This plate closes the line end of a switch box, 160 mm deep by 228 wide, and carries the cover latch and a padlock fitting. Positions are from the front edge and the centre line. Six 4.8 mm screws hold it at 36 and 122 (105.5 either side) and at 151 (59.5 either side). A 29.7 mm hub turns through it at 68, +44; a 5.8 mm latch pin sits at 28.5, -15.5; three 4 mm rivets sit at 43.2, +81.6, at 38.5, +88.1 and at 53.7, +89.2. The 3 mm latch swings 3.4 mm below the plate and must stop after 12 degrees; it has a 15.5 x 7.3 mm window centred at 7, -3.9. Its return spring pulls with up to 8 N along the line +21 and needs an anchor near 11.5. Yearly need: 1,000, for dry indoor use.

Besides closing the box, the plate has to stop the latch and anchor its spring. Both loads are small, so 1.5 mm DC01 can do it with tabs lanced from the plate itself, which saves two brackets and their rivets.

The stop tab is 9 mm wide and stands in the latch's window. It reaches 9.25 mm below the plate; the latch's lower face is at 6.4, so the latch cannot slip under it. The window's edges meet the tab at both ends of the swing.

The second tab, also 9 mm wide, stands across the spring's line at 11.5 mm from the front. Its 3 mm eye is drilled after lancing.

The hub hole is 30 mm, 0.3 over the hub. The rest are plain holes: 6 mm for the latch pin, 4.2 for the rivets, 5.5 for the screws, and two of 4.5 to hang the plate by while it is coated. A turret punch cuts and lances the plate in one setting, before powder coating.

CAD program (build123d, mm):

```python
"""Top plate."""

from build123d import *

SHEET = 1.5
PLAY = 0.3
M4_HOLE = 4.5
M5_HOLE = 5.5
DEPTH = 160
HALF = 114
PLATE_SCREWS = [(x, s * y) for x, y in ((36, 105.5), (122, 105.5), (151, 59.5)) for s in (-1, 1)]
PAINT_HOLES = [(136, -74), (136, 74)]
LATCH_AT = (28.5, -15.5)
SPRING_Y = 21
SPRING_EYE = 3
TAB_W = 9
STOP_TAB, SPRING_TAB = ((7.5, -1), 0, 10), ((11.5, SPRING_Y), 90, 6.5)  # root, direction and length of the lanced tabs
SPIGOT_D = 29.7
FLAG_AT = (68, 44)
FLAG_OFF = 126
LOCK_EAR = 32
SHACKLE_AT = (-5, 18)
EAR_RIVETS = [(13, 3), (21, 3), (13, -10)]
DOWN = (Align.CENTER, Align.CENTER, Align.MAX)


def holes(plane, d, points, reach=4):
    """Pierces the piece being built, within reach of the plane."""
    with Locations(plane), Locations(*points):
        Cylinder(d / 2, 2 * reach, mode=Mode.SUBTRACT)


def end_plate():
    with BuildPart() as part:
        Box(DEPTH, 2 * HALF, SHEET, align=(Align.MIN, Align.CENTER, Align.MIN))
        holes(Plane.XY, M5_HOLE, PLATE_SCREWS)
        holes(Plane.XY, M4_HOLE, PAINT_HOLES)
    return part.part


def top_plate_flat():
    with BuildPart() as part:
        add(end_plate())
        holes(Plane.XY, SPIGOT_D + PLAY, [FLAG_AT])
        holes(Plane.XY, 6, [LATCH_AT])
        holes(on_flag(0) * Pos(LOCK_EAR, SHACKLE_AT[0]), 4.2, EAR_RIVETS)
    return part.part


def on_flag(z, angle=FLAG_OFF):
    return Location((*FLAG_AT, z), (0, 0, angle))


with BuildPart() as part:
    add(top_plate_flat())
    for root, angle, length in (STOP_TAB, SPRING_TAB):
        with Locations(Location((*root, SHEET), (0, 0, angle))):
            Box(TAB_W, length, SHEET, align=(Align.CENTER, Align.MIN, Align.MAX), mode=Mode.SUBTRACT)
            Box(TAB_W, SHEET, length + SHEET / 2, align=DOWN)
    holes(Plane.YZ.offset(SPRING_TAB[0][0]), SPRING_EYE, [(SPRING_Y, -2.5)])

result = part.part
```
